The transmitter for a toy drone should look the part in the shop's pictures, so it gets two folding antennas. They carry no signal; the real aerial is a wire inside.

Each antenna turns on a 3 mm spigot, 3.35 mm high above the antenna's underside, on an ear behind the remote. A screw with a washer head 4.6 mm across seats on the spigot's end. An O-ring, 3 mm inside and 1 mm thick, lies around the spigot on the ear, whose face is 0.1 mm below the antenna; it should hold the antenna at any angle. The remote's rear wall is 4.3 mm from the pivot.

Folded, the antenna lies along that wall. It opens by about 135° and must stop there. The pivots are 95 mm apart, and the second antenna folds at a level 4.4 mm higher or lower. Children will pull on them. One design should serve both sides.

Since no signal passes through it, the antenna is a plain moulding, in a thermoplastic polyurethane of about 55 Shore D. It reaches 80 mm from its pivot. Two of that length overlap when folded, so each is 4 mm thick and passes the other with 0.4 mm to spare.

The blade is 3.6 mm wide. A groove along both faces leaves an H-shaped section with walls of about 1.2 mm, which cools evenly and stays straight. The groove runs from 3.85 to 78.8 mm from the pivot, and so ends 1.2 mm short of the eye's recess and of the tip. If it ran only from 8 to 72 mm, the blade's tip and root would stay solid, 3.6 by 4 mm, three times the wall, and be likely to show sink marks. Below the recess, 2.25 mm remain between groove and bore, little more than the eye's own 1.9 mm.

The eye is 7 mm across, so it turns clear of the wall. Around its 3.2 mm bore, each face has a recess 0.7 mm deep. The lower one and the 0.1 mm gap give the 1 mm O-ring 0.8 mm of height. The ring lifts the eye by the 0.05 mm that is free under the screw head, so it has 0.85 mm; squeezed by 15%, it supplies the friction. The upper recess takes the screw head, which seats on the spigot and doesn't clamp the eye.

A short heel reaches 5.4 mm from the axis, more than the 4.3 mm to the wall, and so stops the swing. In ABS the blade would be too weak for a child who pulls it on past the stop: 10 N across the tip puts 10 × 76.5 = 765 N mm on a root of 8.6 mm³, or 89 MPa, and ABS yields at about 40. The polyurethane bends over instead and springs back; its own weight bows it by some 0.3 mm, still within the 0.4 mm between the antennas. Both faces are alike, so the part turns over for the other side.

The model, in CadQuery:

```python
"""Antenna. A dummy; the aerial is a wire inside the remote. Along -x from its eye, with a heel that stops it.

The pivot's axis is z, and z = 0 lies at mid-thickness, 2 mm above the antenna's underside.
Moulded in thermoplastic polyurethane, about 55 Shore D: pulled on past its stop, it bends over and springs back."""

import cadquery as cq

DRAFT = 1
PLAY = 0.1  # a side, on moulded journals and pilots
ANTENNA_L = 80
ANTENNA_T = 4
SPIGOT_D = 3
CORD = 1
RING_POCKET = 0.7


def span(x0, x1, y0, y1, radius):
    return (
        cq.Sketch()
        .rect(x1 - x0, y1 - y0)
        .vertices()
        .fillet(radius)
        .reset()
        .moved(cq.Location(((x0 + x1) / 2, (y0 + y1) / 2, 0)))
    )


def prism(plan, z0, z1, draft=DRAFT):
    """An outline drawn from z0 to z1, narrowing by the draft."""
    return cq.Workplane("XY", origin=(0, 0, z0)).placeSketch(plan).extrude(z1 - z0, taper=draft)


width, length, half = 3.6, ANTENNA_L, ANTENNA_T / 2

eye = cq.Workplane("XY").circle(7 / 2).extrude(half)
arm = prism(span(-length, 0, -width / 2, width / 2, 1), 0, half)
heel = prism(span(-1.2, 1.2, 0, 5.4, 0.8), 0, half)
# the groove ends a wall of 1.2 short of the tip and of the eye's recess
groove = prism(span(1.2 - length, -3.85, -0.6, 0.6, 0.5), half, 0.6)

antenna = (
    eye.union(arm)
    .union(heel)
    .cut(groove)
    .faces(">Z")
    .workplane(origin=(0, 0, 0))
    .cboreHole(SPIGOT_D + 2 * PLAY, SPIGOT_D + 2 * CORD + 0.3, RING_POCKET)
)

result = antenna.mirror("XY", union=True)
```
